- Holds the lower edge of the sheet skins along one side of a machine bed. The skins' weight hangs on a ledge higher up.
- Datum: middle of the bed's length.
- Behind it: four steel legs, 140 wide, centred at ±682 and ±2046, with their faces in one plane.
- In front: 2 mm skins whose inner face stands 20 mm off the legs. Their M6 screws sit at -2100.5, -1385.5, -670.5, -568.5, 507.5, 987.5 and 2063.5, all at one height, and reach 10 mm behind the sheet.
- The skins' bottom flange turns in 29 mm below the screw line.
- Wood dust; painted with the bed.
- 400 a year.

Four of the seven screws fall between the legs, so pads on the legs alone would leave them without a thread. One continuous bar across all four legs gives every screw its place, and a single jig sets all seven.

It is bright S235 flat, 40 x 20, sawn to 4232 mm so that it ends flush with the outer legs, then welded to them. The 20 mm thickness fills the space between legs and skin. The M6 threads go right through and give the screws their full 10 mm of engagement. At 40 mm high the bar reaches 20 mm below the screw line, which leaves 9 mm to the skin's flange line.

The part in build123d (millimetres):

```python
"""Skin batten."""

from build123d import *

Y = Vector(0, 1, 0)
Z = Vector(0, 0, 1)
CUT = Mode.SUBTRACT


def row(pitch, count, middle=0):
    """Evenly spaced places about a middle."""
    return [middle + (k - (count - 1) / 2) * pitch for k in range(count)]


def pair(half, middle=0):
    return [middle - half, middle + half]


def grid(xs, ys, zs):
    """Every point that these coordinates give; each is a number or a list."""
    xs, ys, zs = (v if isinstance(v, (list, tuple)) else [v] for v in (xs, ys, zs))
    return [Vector(x, y, z) for x in xs for y in ys for z in zs]


BED_END = 2150
LEG_W = 140
LEG_PITCH = 1364
LEG_X = row(LEG_PITCH, 4)
FRAME_END = LEG_X[-1] + LEG_W / 2
SKIN_SEAM = -620
BATTEN_T = 20
BATTEN_W = 40
SHORT_SKIN, LONG_SKIN = (-BED_END, SKIN_SEAM - 1), (SKIN_SEAM + 1, FRAME_END - 2)
SHORT_SCREWS, LONG_SCREWS = row(715, 3), [*pair(1316), *pair(240)]


def on(origin, z_dir=Z, x_dir=None):
    """The place whose Z and X point these ways."""
    return Location(Plane(origin, x_dir=x_dir, z_dir=z_dir))


def block(xs, ys, zs, mode=Mode.ADD):
    """A box between these pairs of coordinates."""
    with Locations((min(xs), min(ys), min(zs))):
        Box(*(abs(a - b) for a, b in (xs, ys, zs)), align=Align.MIN, mode=mode)


def bosses(points, d, length, way=Z, mode=Mode.ADD):
    """Cylinders that start at the points and run that way."""
    with Locations(*[on(p, way) for p in points]):
        Cylinder(d / 2, length, align=(Align.CENTER, Align.CENTER, Align.MIN), mode=mode)


def holes(points, d, depth, face=Z):
    """Holes into the face that looks that way; at a thread's own size they are tapped."""
    bosses(points, d, depth, -face, CUT)


def middle(ends):
    return sum(ends) / 2


SKIN_SCREWS = [middle(SHORT_SKIN) + x for x in SHORT_SCREWS] + [middle(LONG_SKIN) + x for x in LONG_SCREWS]

with BuildPart() as part:
    block(pair(FRAME_END), pair(BATTEN_T / 2), pair(BATTEN_W / 2))
    holes(grid(SKIN_SCREWS, -BATTEN_T / 2, 0), 6, BATTEN_T, -Y)

result = part.part
```
